Two parallel scissor arms of a lift table are raised by one hydraulic ram in the middle. We need the cross member that takes the ram's push to both arms.
- The arms' inner faces are 268 mm apart, and the member is welded between them.
- Two 12 mm lugs sit on it, 21 to 33 mm either side of the middle. They hold the ram's pin 65 mm behind the member's axis and 92 mm above it, measured along and square to the arms.
- The ram pushes with up to 37 kN, forward and upward at 31 degrees to the arms.
- The arms must rise together when the load stands to one side.
- It is painted after welding.
- Yearly need: 2,000.

Because the pin stands off the axis, the ram twists this member as well as bending it. The thrust passes 112 mm from the axis, which makes 4.2 kNm, or 2.1 kNm toward each arm. An open channel of 5 mm sheet would see well over 1000 MPa from that. A closed 70 x 50 x 5 mm hollow section sees about 73 MPa.

Bending adds some 150 MPa, taking half the thrust 107 mm in from each arm. I lay the 70 mm side along the arms, since the thrust points mostly that way. S355 covers both together, though the corners beside the lugs deserve a look in the load test.

It is stock section sawn square to 268 mm. A 3 mm hole in the underside, 20 mm from one end, lets hot air out when the second arm is welded on and closes the tube.

The part in CadQuery (millimetres):

```python
"""Torque tube."""

import cadquery as cq

SHIM_GAP = 3
OUTER_T, OUTER_Y = 12, 164
INNER_T, INNER_Y = 15, OUTER_Y - OUTER_T - SHIM_GAP
TUBE_L = 2 * (INNER_Y - INNER_T)
BOX_W = 70
BOX_H = 50
BOX_WALL = 5
BOX_R = 10
VENT_D, VENT_AT = 3, 20  # lets the hot air out of a tube that is welded shut


def vent():
    """Through the underside of a cross tube, near its end."""
    return (
        cq.Workplane("XZ", origin=(0, 0, TUBE_L / 2 - VENT_AT))
        .circle(VENT_D / 2)
        .extrude(BOX_H)
    )


def box_tube(length):
    bore = (
        cq.Workplane("XY")
        .box(BOX_W - 2 * BOX_WALL, BOX_H - 2 * BOX_WALL, length)
        .edges("|Z")
        .fillet(BOX_R - BOX_WALL)
    )
    return (
        cq.Workplane("XY")
        .box(BOX_W, BOX_H, length)
        .edges("|Z")
        .fillet(BOX_R)
        .cut(bore)
    )


tube = box_tube(TUBE_L).cut(vent())

result = tube
```
